The mounting plate inside a machine's control cabinet, 800 mm wide and 1,400 mm high.

- Datum: the plate's middle.
- Cabinet: four welded M6 bosses on 700 x 960 mm, up to 1 mm out of place, standing 15 mm off the rear wall. Washers 18 mm across are at hand.
- Five servo drives at x = -240, -140, -40, 60 and 160 and a resistor at x = 270, each with M4 at y = -160 and -340.
- Two top-hat rails: M4 at x = ±320, y = 50 and 300.
- One M6 earth bolt at (300, -420).
- Devices weigh about 14 kg; the drives need a conducting seat besides their earth wires.
- They are fitted and changed from the front only.
- 6 a year.

Front-only fitting means threads in the plate. At 4 mm an M4 has more than five turns, and screw tips that come through have 15 mm behind them.

The bosses are the uncertain neighbour. Their four holes are 9 mm for M6 screws, which gives 1.5 mm each way against the 1 mm error, and the 18 mm washers cover them.

S235 is laser-cut to 740 x 1,000 mm with all holes in the same pass, then tapped. The margin past the bosses is 20 mm on every side, and the corners have a 6 mm radius. Left as the laser cuts them, the outline's edges can cut the hands that lift the plate in and the wires that touch it, so they are broken by 0.3 mm on both faces before the plate is zinc-plated. At 23 kg the plate outweighs what it carries, so strength is no question. The finish is zinc, not paint, so that each device's seat and the earth bolt meet bare conducting metal.

The part in CadQuery (millimetres):

```python
"""Back plate."""

import cadquery as cq

PLATE_EARTH = (300, -420)
BACK_PLATE = (740, 1000, 4)
BACK_HOLES = (700, 960)
BACK_Z = 850
BACK_HOLE_D = 9
DIN_Z = (1150, 900)
DIN_SCREW = 320
DRIVE_X = [-240 + 100 * k for k in range(5)]
DRIVE_Z = 600
DRIVE_EARS = 180
RESISTOR_X = 270
EDGE_BREAK = 0.3  # on the outline, for hands and wires


def span(width, middle=0.0):
    return middle - width / 2, middle + width / 2


def corners(a, b):
    return [(u, v) for u in span(a) for v in span(b)]


drive_screws = [(x, z - BACK_Z) for x in DRIVE_X + [RESISTOR_X] for z in span(DRIVE_EARS, DRIVE_Z)]
din_screws = [(x, z - BACK_Z) for x in span(2 * DIN_SCREW) for z in DIN_Z]

result = (
    cq.Workplane("XY")
    .box(*BACK_PLATE, centered=(True, True, False))
    .edges("|Z")
    .fillet(6)
    .faces("|Z")
    .edges()
    .chamfer(EDGE_BREAK)
    .faces(">Z")
    .workplane(origin=(0, 0, 0))
    .pushPoints(corners(*BACK_HOLES))
    .hole(BACK_HOLE_D)
    .pushPoints([PLATE_EARTH])
    .hole(6)
    .pushPoints(drive_screws + din_screws)
    .hole(4)
)
```
